- An artificial hand is turned by hand at the wrist and must stay where it is left. This part is one of the two rubbing faces that hold it.
- All sizes are about the wrist axis. A 27.9 mm aluminium journal passes through the part.
- On one side lies an anodised aluminium web with a 30 mm bore, inside a recess of 37 mm.
- On the other side a steel wave spring, 28.5 x 35 mm, presses with 500 N at its four crests.
- Motion: up to 175° each way, slowly, many times a day, without grease.
- This face should give at least 1 Nm of friction.
- Axial room: up to 1.5 mm, as a nut takes up the rest.
- 200 a year.

500 N has to rub on anodised aluminium without grease, and a wavy spring would score it if it ran there directly. A flat bronze ring between them gives the spring a plain seat and the web a kind partner.

The outside is 36 mm: it covers the whole spring and leaves 0.5 mm to the recess. The bore is 28.3 mm, which clears the journal by 0.2 mm a side.

Contact with the web runs from 30 to 36 mm. That is 311 mm², so the pressure is 1.6 MPa. At a mean radius of 16.5 mm and a dry friction of 0.15, the face holds 500 x 0.0165 x 0.15 = 1.2 Nm. The friction value is to be tested.

The ring is cut by laser from 1 mm phosphor bronze sheet and tumbled, so that no burr marks the web.

The part in build123d (millimetres):

```python
"""Thrust washer."""

from build123d import *

JOURNAL_D = 28
FRICTION_FLANGE_D = 35
FRICTION_T = 1


def figure(plane, corners):
    """A polygon; a third number rounds that corner."""
    with BuildSketch(plane) as sketch:
        with BuildLine():
            Polyline([c[:2] for c in corners], close=True)
        make_face()
        for u, v, r in (c for c in corners if len(c) == 3):
            fillet(sketch.vertices().sort_by_distance((u, v, 0))[0], r)
    return sketch.sketch


def turned(profile, mode=Mode.ADD):
    """Revolves (diameter, z) corners about z."""
    return revolve(figure(Plane.XZ, [(c[0] / 2, *c[1:]) for c in profile]), Axis.Z, mode=mode)


d = FRICTION_FLANGE_D + 1
bore = JOURNAL_D + 0.3
length = FRICTION_T

with BuildPart() as part:
    turned([(bore, 0), (d, 0), (d, length), (bore, length)])

result = part.part
```
